A factory's load port grips a wafer pod's door by this outer plate, which also shuts in the latches. Depths run from its outer face, places from its centre, seen from outside. It fits a tray opening of 335 x 277 mm, on sixteen 8 mm bosses that end at depth 6.5 and take 3.5 mm tapping screws with 6.6 mm heads. On each side of the middle they stand 157 and 106 mm out at 127 mm up and down, and 157 and 91 mm out at 45 mm up and down. The tray's floor rises to depth 4 within 45 mm of the upright centre line, and to depth 14 within 91 mm. A 7 mm stub at the centre reaches the outer face. Port keys enter upright slots of 5.3 x 14 mm, 129 mm to each side. Behind each turns a hub 20 mm across, from depth 3.2, with a disc 74 mm across, from depth 6.6. On the upright lines through the keys slide links 14 mm wide, their fronts at depth 3.2, and bolts 10 mm wide, fronts at depth 9. When latched, the links' wide parts lie 25 to 80 mm above and below the keys, and the bolts from 90 mm outward; all draw in by 10 mm. Two 9 mm pins, 11 mm long, enter 70 mm left and 105 mm down, and 70 mm right and 105 mm up; a vacuum cup up to 55 mm across grips round each. Wash water must drain out, and the door's top must be marked. 20,000 a year.

The plate needs smooth, airtight faces for the cups and true guides behind. Clear polycarbonate from a polished mould gives both and lets the latches be seen. It measures 334.4 x 276.4 x 3 mm, 0.3 mm clear of the tray on each side.

The pins enter blind sockets 11.6 mm deep, so no air leaks into the cups. One is round, 9.4 mm across. The other is a slot 14.4 mm long that points at the first, so the two never fight over spacing. Each sits in a smooth pad 58 mm across.

The key slots have a 1 mm chamfer as a lead-in. Behind them, collars with a 20.4 mm bore carry the hubs. Pairs of ribs guide links and bolts with 0.2 mm of play a side at the ribs' roots, which draft widens to about 0.3 mm at their tips.

Screw heads sink 4 mm, over 2.5 mm of plastic. The four inner holes are 3.9 mm and locate the plate; the others are 4.5 mm, for unlike shrinkage. Notches in the edges and cut corners drain the upright tray to its bottom, slits and openings round the middle help, and a sunk arrow marks the top.

The model, in CadQuery:

```python
"""Door cover. From the centre of its outer face, x runs to the left as seen from outside, y up, z inward."""

from math import atan2, degrees
import cadquery as cq

DRAFT = 0.6
PLAY = 0.2
SIDES = (1, -1)
DOOR_W = 365
DOOR_H = 307
KEY_X = 129
KEY_SLOT = (5.3, 14)
REG_X, REG_Y, REG_D, REG_DEPTH = 70, 105, 9.4, 11.6  # SEMI E62 registration pins, 9 x 11
SMALL_SCREW = (3.5, 13, 6.6, 2.9)
CLEAR = 0.4
SEAT = 2.5
RIM = 15
SKIN = 3
FLOORS = [(45, 4), (91, 14)]  # half width and depth of the steps in the tray's floor; the inner screws stand at the edge of the second
COVER_W, COVER_H = DOOR_W - 2 * RIM - 0.6, DOOR_H - 2 * RIM - 0.6
COVER_WELL = 4
PAD_R = 29
KEY_CHAMFER = 1
ARROW = [(0, 126), (17, 109), (6.5, 109), (6.5, 99)]  # half of the mark for the door's top
OBLONG_R, OBLONG, PORTHOLE_R, PORTHOLE, SLITS, SLIT = 60, (36, 12), 33, (17, 7), (47, 257), (33, 2)  # openings in the cover: places, sizes
COVER_SCREWS = [(i * x, j * y) for i in SIDES for j in SIDES for x, y in ((157, 127), (106, 127), (157, 45), (91, 45))]
HUB_R = 10
LINK_W = 14
TIP_W = 10
TIP_Z = 9
GUIDES = [(37, 14, LINK_W, 6.3), (70, 14, LINK_W, 12), (102, 9, TIP_W, 14), (122, 9, TIP_W, 14)]  # place, length, width, depth

KEYS = [(KEY_X, 0), (-KEY_X, 0)]
REG_PINS = [(REG_X, -REG_Y, 0, 0), (-REG_X, REG_Y, 5, degrees(atan2(REG_Y, -REG_X)))]  # a hole, and a slot that points at it


def peg(points, d, z0, z1, draft=DRAFT):
    """Round bosses or cores, d across at z0, that narrow toward z1."""
    return cq.Workplane(origin=(0, 0, z0)).pushPoints(points).circle(d / 2).extrude(z1 - z0, taper=draft)


def block(points, length, width, z0, z1, draft=DRAFT):
    """Pads or pockets of that size at z0, that narrow toward z1."""
    return cq.Workplane(origin=(0, 0, z0)).pushPoints(points).rect(length, width).extrude(z1 - z0, taper=draft)


cover = cq.Workplane().rect(COVER_W, COVER_H).extrude(SKIN).edges("|Z").chamfer(5)
for angle, size in ((0, COVER_H), (90, COVER_W), (180, COVER_H), (270, COVER_W)):
    notch = (
        cq.Workplane(origin=(0, -size / 2, 0))
        .polyline([(-23, -4), (23, -4), (15, 4), (-15, 4)])
        .close()
        .extrude(SKIN)
        .rotate((0, 0, 0), (0, 0, 1), angle)
    )
    cover = cover.cut(notch)

# a hole round the tray's stub, openings that let the wash water out, and the key slots
cover = (
    cover.cut(cq.Workplane().circle(9).extrude(SKIN))
    .cut(cq.Workplane().polarArray(OBLONG_R, 30, 360, 3).slot2D(*OBLONG).extrude(SKIN))
    .cut(cq.Workplane().polarArray(PORTHOLE_R, 90, 360, 3).rect(*PORTHOLE).extrude(SKIN).edges("|Z").fillet(1))
    .cut(cq.Workplane().rarray(*SLITS, 2, 2).slot2D(*SLIT).extrude(SKIN))
    .cut(cq.Workplane().pushPoints(KEYS).rect(*KEY_SLOT).extrude(SKIN))
)

arrow = cq.Workplane().polyline(ARROW + [(-x, y) for x, y in ARROW[:0:-1]]).close().extrude(0.3)
cover = cover.cut(arrow)

# a lead-in for the key, and a collar that carries the rotor's hub
cover = cover.cut(block(KEYS, *[size + 2 * KEY_CHAMFER for size in KEY_SLOT], 0, KEY_CHAMFER, 45))
collars = cq.Workplane(origin=(0, 0, SKIN)).pushPoints(KEYS).circle(HUB_R + 2.2).circle(HUB_R + PLAY).extrude(SKIN)
cover = cover.union(collars)

for y, length, width, depth in GUIDES:
    places = [(i * KEY_X, j * y) for i in SIDES for j in SIDES]
    rails = [(px + s * (width / 2 + PLAY + 1), py) for px, py in places for s in SIDES]
    cover = cover.union(block(rails, 2, length, SKIN, depth))
    if width == TIP_W:
        cover = cover.union(block(places, width + 2, 2, SKIN, TIP_Z - PLAY))

cover = (
    cover.union(peg(COVER_SCREWS, 16, SKIN, COVER_WELL + SEAT))
    .cut(peg(COVER_SCREWS, 8.8, 0, COVER_WELL))
    .cut(peg(COVER_SCREWS, 11.4, 0, 1.4, 45))
)
for x, y in COVER_SCREWS:  # the four inner holes locate, the others allow for unlike shrinkage
    d = SMALL_SCREW[0] + (CLEAR if abs(x) == FLOORS[1][0] else 1)
    cover = cover.cut(cq.Workplane(origin=(x, y, 0)).circle(d / 2).extrude(20))


def socket(pin, d, z0, z1, draft=DRAFT):
    """A boss or core for a registration pin, d across at z0, that narrows toward z1."""
    x, y, stretch, angle = pin
    plane = cq.Workplane(origin=(x, y, z0))
    outline = plane.slot2D(d + stretch, d, angle) if stretch else plane.circle(d / 2)
    return outline.extrude(z1 - z0, taper=draft)


groove = (
    cq.Workplane("XZ")
    .polyline([(PAD_R, 0), (PAD_R + 1.2, 0), (PAD_R + 0.6, 0.5)])
    .close()
    .revolve(360, (0, 0, 0), (0, 1, 0))
)
for pin in REG_PINS:  # blind sockets, each in a smooth pad for a vacuum cup
    cover = (
        cover.union(socket(pin, REG_D + 5, SKIN, REG_DEPTH + 2))
        .cut(socket(pin, REG_D, 0, REG_DEPTH))
        .cut(socket(pin, REG_D + 4.6, 0, 2.5, 45))
        .cut(groove.translate((pin[0], pin[1], 0)))
    )

result = cover
```
